Bracket under a drone's nose, from which camera and searchlight hang on rubber dampers. Datum: aircraft centre, x right, y forward, z 0 at the flat belly.

- The belly has M3 threads at (±40, 60) and (±16, 108).
- A 1.5 mm sheet strap from the nose lands on top at (±18, 152), with 3.4 mm holes for M3.
- Four dampers at (±84, 194) and (±160, 50). Each has an 8 mm neck that grips a 5 mm thick edge, its upper side at z -24.
- Hard landing: 23 N down at each front damper, 16 N at each rear one.
- Cooling air leaves the belly at x ±19.5, y 68 to 98. Cables come out at (±33, 92), 8 mm wide.
- Propeller tips sweep a radius of 267 mm about (±364, 288) at z -37; keep 15 mm away in plan.
- Rain. Every gram counts.
- 20,000 a year.

The fixing points are far apart, the loads are small, and air and cables must get through. A plate would block the vents, and a bent sheet would be soft at the long rear corners. An open truss, die-cast in A380 in one piece, joins all the points with little metal.

The struts are 5 mm high and 6 mm wide at their lower face, the width that the next sum takes. The longest runs about 120 mm from a belly screw to a rear damper. If it carried the 16 N alone, it would see 16 x 120 / 25 = 77 MPa, about half of what the alloy yields at, and a second strut helps it.

The middle is level against the belly. Beyond it the truss slopes down 24 mm and ends in level eyes, 16 mm across with 8 mm holes, 5 mm thick for the damper necks. The front eyes pass the propeller circle by 20 mm. Only the strap's two M3 threads are cut afterwards.

With upright walls the struts, the eyes and the cast holes would drag or stick in the die. They have 2 degrees a side, added to the metal of struts and eyes and opening the holes. The die parts along the upper face, and its lower half forms all these walls. Over 5 mm of height the struts grow upward from 6 to 6.35 mm and the damper eyes from 16 to 16.35 mm; the holes grow downward from 8 to 8.35 mm and from 3.4 to 3.75 mm, so that they are tightest on top, where the dampers hang. The draft follows the slopes: a single taper through the whole 29 mm would take the struts from 6 to 8 mm, for nothing but weight.

The model, in CadQuery:

```python
"""Gimbal hanger. Here z counts from the ground: the flat belly, z 0 in the brief, is at z 249."""

import math
import cadquery as cq

ARM_Z = 272
CLEAR = {2: 2.4, 2.2: 2.6, 2.5: 2.9, 2.9: 3.3, 3: 3.4, 4: 4.5}
HANGER_SCREWS = [(40, 60), (16, 108)]
BELLY_Z = -23
TRUSS_T, STRUT_W, TRUSS_DRAFT = 5, 6, 2  # height, width at the lower face, degrees a side
HANGER_TOP = ARM_Z + BELLY_Z
HANGER_DROP = 24
FRONT_TIP, REAR_TIP, STRAP_FOOT, APEX, KNEE = (84, 194), (160, 50), (18, 152), (80, 146), (80, 85)
HANGER_FLAT = (86, 158)
TRUSS_FOOT = (149, 185)
DAMPER_NECK = 8


def lean(height, angle):
    return abs(height) * math.tan(math.radians(angle))


def both(*spots):
    return [(side * x, y) for x, y in spots for side in (1, -1)]


def peg(diameter, start, end, at, angle):
    """A round boss that narrows by angle from start to end; a negative angle widens it."""
    tip = diameter / 2 - lean(end - start, angle)
    way = cq.Vector(0, 0, math.copysign(1, end - start))
    cone = cq.Solid.makeCone(diameter / 2, tip, abs(end - start), cq.Vector(0, 0, start), way)
    return cq.Workplane("XY").pushPoints(at).eachpoint(lambda spot: cone.moved(spot))


def roof(flat, top, drop):
    """All that lies under a truss's level middle, its slopes and its level tips."""
    plan = lambda x, y: [(x, 0), (x, y), (-x, y), (-x, 0)]
    slopes = (
        cq.Workplane("XY", origin=(0, 0, top - drop))
        .polyline(plan(*TRUSS_FOOT)).close()
        .workplane(offset=drop)
        .polyline(plan(*flat)).close()
        .loft(ruled=True)
    )
    base = (
        cq.Workplane("XY", origin=(0, 0, top - 100))
        .polyline(plan(REAR_TIP[0] + 7.7, 300)).close()  # leaves a flat on the rear eyes for the gate
        .extrude(100 - drop)
    )
    return slopes.union(base)


def truss_top(x, y):
    """The height of the truss's upper face, from its level middle down to its level tips."""
    fall = max((v - flat) / (foot - flat) for v, flat, foot in zip((x, y), HANGER_FLAT, TRUSS_FOOT))
    return HANGER_TOP - HANGER_DROP * min(max(fall, 0), 1)


def truss(struts, eyes):
    """Slim struts and round eyes (spot, diameter), mirrored about x = 0. They widen upward by the draft, and stand out above and below for the roofs to trim."""
    slim, wide = lean(TRUSS_T, TRUSS_DRAFT), lean(2 * TRUSS_T, TRUSS_DRAFT)
    low, high = STRUT_W / 2 - slim, STRUT_W / 2 + wide
    section = [(-low, -2 * TRUSS_T), (low, -2 * TRUSS_T), (high, TRUSS_T), (-high, TRUSS_T)]
    body = cq.Workplane("XY")
    for spot, diameter in eyes:
        top = truss_top(*spot)
        body = body.union(peg(diameter - 2 * slim, top - 2 * TRUSS_T, top + TRUSS_T, both(spot), -TRUSS_DRAFT))
    for side in (1, -1):
        for start, end in struts:
            bends = [(edge[k] - start[k]) / (end[k] - start[k]) for edge in (HANGER_FLAT, TRUSS_FOOT) for k in (0, 1) if end[k] != start[k]]
            spots = [[a + (b - a) * t for a, b in zip(start, end)] for t in (0, *sorted(t for t in bends if 0 < t < 1), 1)]
            knots = [cq.Vector(side * x, y, truss_top(x, y)) for x, y in spots]
            for here, there in zip(knots, knots[1:]):
                way = there - here
                plane = cq.Plane(here, cq.Vector(-way.y, way.x, 0), cq.Vector(way.x, way.y, 0))
                wire = cq.Wire.makePolygon([plane.toWorldCoords(p) for p in section], close=True)
                body = body.union(cq.Workplane(obj=cq.Solid.extrudeLinear(wire, [], way)))
    return body


TIPS = both(FRONT_TIP, REAR_TIP)
machined = True

rear, front = HANGER_SCREWS
struts = [(rear, (0, rear[1])), (STRAP_FOOT, (0, STRAP_FOOT[1])), (rear, front), (front, STRAP_FOOT), (front, APEX), (STRAP_FOOT, FRONT_TIP), (APEX, FRONT_TIP),
          (APEX, KNEE), (rear, KNEE), (KNEE, REAR_TIP), (rear, REAR_TIP)]
hanger = (
    truss(struts, [(rear, 12), (front, 12), (STRAP_FOOT, 11), (APEX, 10), (KNEE, 10), (FRONT_TIP, 16), (REAR_TIP, 16)])
    .intersect(roof(HANGER_FLAT, HANGER_TOP, HANGER_DROP))
    .cut(roof(HANGER_FLAT, HANGER_TOP - TRUSS_T, HANGER_DROP))
    .cut(peg(DAMPER_NECK, HANGER_TOP - HANGER_DROP, HANGER_TOP - HANGER_DROP - TRUSS_T, TIPS, -TRUSS_DRAFT))  # cast holes widen downward
    .cut(peg(CLEAR[3], HANGER_TOP, HANGER_TOP - TRUSS_T, both(*HANGER_SCREWS), -TRUSS_DRAFT))
)
if machined:
    hanger = hanger.cut(cq.Workplane("XY").pushPoints(both(STRAP_FOOT)).circle(3 / 2).extrude(HANGER_TOP))

result = hanger
```
